The main cover of a driverless carrier has to lift straight up and off for service, past what stands on the carrier. 100 a year, with little money for tools.

Datum: drive axle's middle at floor level, y forward.
- Passing through it: a box 268 × 354 mm and a folded chuck 319 × 341 mm, both centred at y = 25. Fittings on the box reach x = ±157 and y = 210. A fixed lid, 320 × 375 mm with 20 mm corners, centred at y = 27.5, fills the gap once the cover is down.
- Below: a bumper, top at 66 mm, which gives way inward under the rim.
- Rear: a removable panel, 295 mm wide at 67 mm height and 340 mm at 428.5 mm.
- Nose: a separate cover from y = 160 forward, 102 to 372 mm high. Scanner and computer are reached behind it. Its upper M4 screws, at y = 172, height 358, have only the hood to hold them.
- M4 tabs inside both sides at (y, height) −226, 84; −208, 402; 172, 120.
- An M40 sounder, right side, y = 85, height 412.

One vacuum-formed ABS shell, 3.5 mm thick, suits the tool budget: it needs one tool, and the openings are routed afterwards. The walls lean inward from rim to crown, so the shell leaves the tool freely.

The crown opening is 323 × 378 mm. It clears the folded chuck by 2 mm on each side and leaves a 1.5 mm seam round the lid. The rim stops at 67 mm, 1 mm above the bumper, which can then slide under it.

The rear is cut out 1 mm larger than its panel. At the nose a band from 136 to 348 mm high is open from y = 176 forward. The nose cover laps over its edges by 16 mm at the sides, 34 mm below and 24 mm above.

Screw holes are 5.5 mm for M4, because a formed shell varies in size. The two upper nose holes are 5.6 mm, for threaded inserts. A 40.4 mm hole takes the sounder.

CAD program (CadQuery, mm):

```python
"""Hood."""

import math
import cadquery as cq

SKIN_ROWS = [(30, 247, 306, 216, 252, 7), (170, 241, 301, 208, 248, 10), (320, 225, 294, 195, 243, 16), (470, 200, 285, 178, 238, 22)]
CROWN_Z, CROWN_R, BROW_R = 466, 1600, 12
WALL, SEAM = 3.5, 1  # the formed hood and rear panel, and the seam between them
RIM_Z = 67  # the bumper gives way under the covers' rim
LID_W, LID_YS, LID_R, LID_SEAM = 320, (-160, 215), 20, 1.5  # the lid stays under the box; the hood lifts off round it, over the box and the folded chuck; LID_YS are the lid's rear and front edges
SEAM_X, SEAM_Z, SEAM_LEAN = 148, 55, 3.5  # the hood meets the rear panel
PANEL_TOP, PANEL_R = 428.5, 6  # the seam along the rear panel's top
VISOR_Y, VISOR_LOW, VISOR_HIGH = 160, 102, 372
VISOR_LAP = 16
VISOR_LOW_LAP = 34
VISOR_HIGH_LAP = 24
SOUNDER_Y = 85
SOUNDER_Z = 412
SOUNDER_HOLE = 40.4
VISOR_SCREW, LOW_SCREW, HIGH_SCREW = (172, 120), (226, 84), (208, 402)  # |y| and z of the cover screws
VISOR_TOP_SCREW, INSERT = (172, 358), (5.6, 3.4, 8, 1)  # into inserts in the hood: body, its length, flange, its thickness
COVER_HOLE = 5.5
DECK_Z = 430
DECK_T = 10
DECK_TOP = DECK_Z + DECK_T
LAND_POST = 20


def plan(row, inset=0):
    """The body's outline at one row, moved inward by inset."""
    z, half_w, half_l, corner_x, corner_y, corner_r = row
    side_r = ((half_w - corner_x) ** 2 + corner_y**2) / (2 * (half_w - corner_x))
    end_r = ((half_l - corner_y) ** 2 + corner_x**2) / (2 * (half_l - corner_y))
    a, b = side_r - half_w, end_r - half_l
    apart = math.hypot(a, b)
    along = ((side_r - inset) ** 2 - (end_r - inset) ** 2 + apart**2) / (2 * apart)
    across = math.sqrt((side_r - inset) ** 2 - along**2)
    x, y = (along * a + across * b) / apart - a, (across * a - along * b) / apart
    outline = (
        cq.Sketch()
        .arc((x, -y), (half_w - inset, 0.0), (x, y))
        .arc((x, y), (0.0, half_l - inset), (-x, y))
        .arc((-x, y), (inset - half_w, 0.0), (-x, -y))
        .arc((-x, -y), (0.0, inset - half_l), (x, -y))
        .assemble()
        .vertices()
        .fillet(max(corner_r - inset, 2))
        .reset()
    )
    return outline.faces().val().outerWire().moved(cq.Location(cq.Vector(0, 0, z)))


def skin(inset=0):
    """The solid body; with inset = WALL, the room under the covers."""
    crown = cq.Workplane("XZ", origin=(0, 0, CROWN_Z - CROWN_R)).sphere(CROWN_R - inset)
    return (
        cq.Workplane(obj=cq.Solid.makeLoft([plan(row, inset) for row in SKIN_ROWS]))
        .intersect(crown)
        .faces("%SPHERE")
        .edges()
        .fillet(BROW_R - inset)
    )


def hood_skin(inset=0):
    """The body with the flat on its crown."""
    above = cq.Workplane(origin=(0, 0, DECK_TOP + LAND_POST + WALL - inset)).box(2000, 2000, 1000, centered=(True, True, False))
    return skin(inset).cut(above)


def on_wall(body, side, y, z):
    """On the body's right (1) or left (-1) wall; the workplane's normal points out."""
    ray = cq.Edge.makeLine(cq.Vector(0, y, z), cq.Vector(side * 400, y, z))
    hit = max(ray.intersect(body.val()).Vertices(), key=lambda v: side * v.X)
    wall = min(body.faces().vals(), key=lambda face: face.distance(hit))
    normal = wall.normalAt(hit.Center())
    return cq.Workplane(cq.Plane(hit.Center(), cq.Vector(0, 0, 1).cross(normal), normal))


def cover_screw_place(room, side, y, z):
    return on_wall(room, side, y, z).workplane(offset=WALL)


def hood_holes(body, room):
    """Places and diameters."""
    holes = []
    for side in (1, -1):
        holes += [(cover_screw_place(room, side, -y, z), COVER_HOLE) for y, z in (LOW_SCREW, HIGH_SCREW)]
        holes += [(cover_screw_place(room, side, *VISOR_SCREW), COVER_HOLE), (cover_screw_place(room, side, *VISOR_TOP_SCREW), INSERT[0])]
    return holes + [(on_wall(body, 1, SOUNDER_Y, SOUNDER_Z), SOUNDER_HOLE)]


OPENING_Y, OPENING_ZS, OPENING_R = VISOR_Y + VISOR_LAP, (VISOR_LOW + VISOR_LOW_LAP, VISOR_HIGH - VISOR_HIGH_LAP), 10

body = hood_skin()
room = hood_skin(WALL)
below_rim = cq.Workplane().box(2000, 2000, RIM_Z, centered=(True, True, False))

# the opening that the rear panel closes
right = [(SEAM_X + (z - SEAM_Z) * math.tan(math.radians(SEAM_LEAN)), z) for z in (0, PANEL_TOP + SEAM)]
rear_opening = (
    cq.Workplane("XZ")
    .polyline(right + [(-x, z) for x, z in right[::-1]])
    .close()
    .extrude(400)
    .edges("|Y and >Z")
    .fillet(PANEL_R + SEAM)
)

# the opening that the lid closes
lid_opening = (
    cq.Workplane(origin=(0, sum(LID_YS) / 2, 0))
    .rect(LID_W + 2 * LID_SEAM, LID_YS[1] - LID_YS[0] + 2 * LID_SEAM)
    .extrude(CROWN_Z)
    .edges("|Z")
    .fillet(LID_R + LID_SEAM)
)

# scanner and computer are reached here
visor_opening = (
    cq.Workplane(origin=(0, OPENING_Y, OPENING_ZS[0]))
    .box(600, 200, OPENING_ZS[1] - OPENING_ZS[0], centered=(True, False, False))
    .edges("|X")
    .fillet(OPENING_R)
)

hood = body.cut(room).cut(below_rim).cut(rear_opening).cut(lid_opening).cut(visor_opening)
for place, d in hood_holes(body, room):
    hood = hood.cut(place.cylinder(5 * WALL, d / 2))

result = hood
```
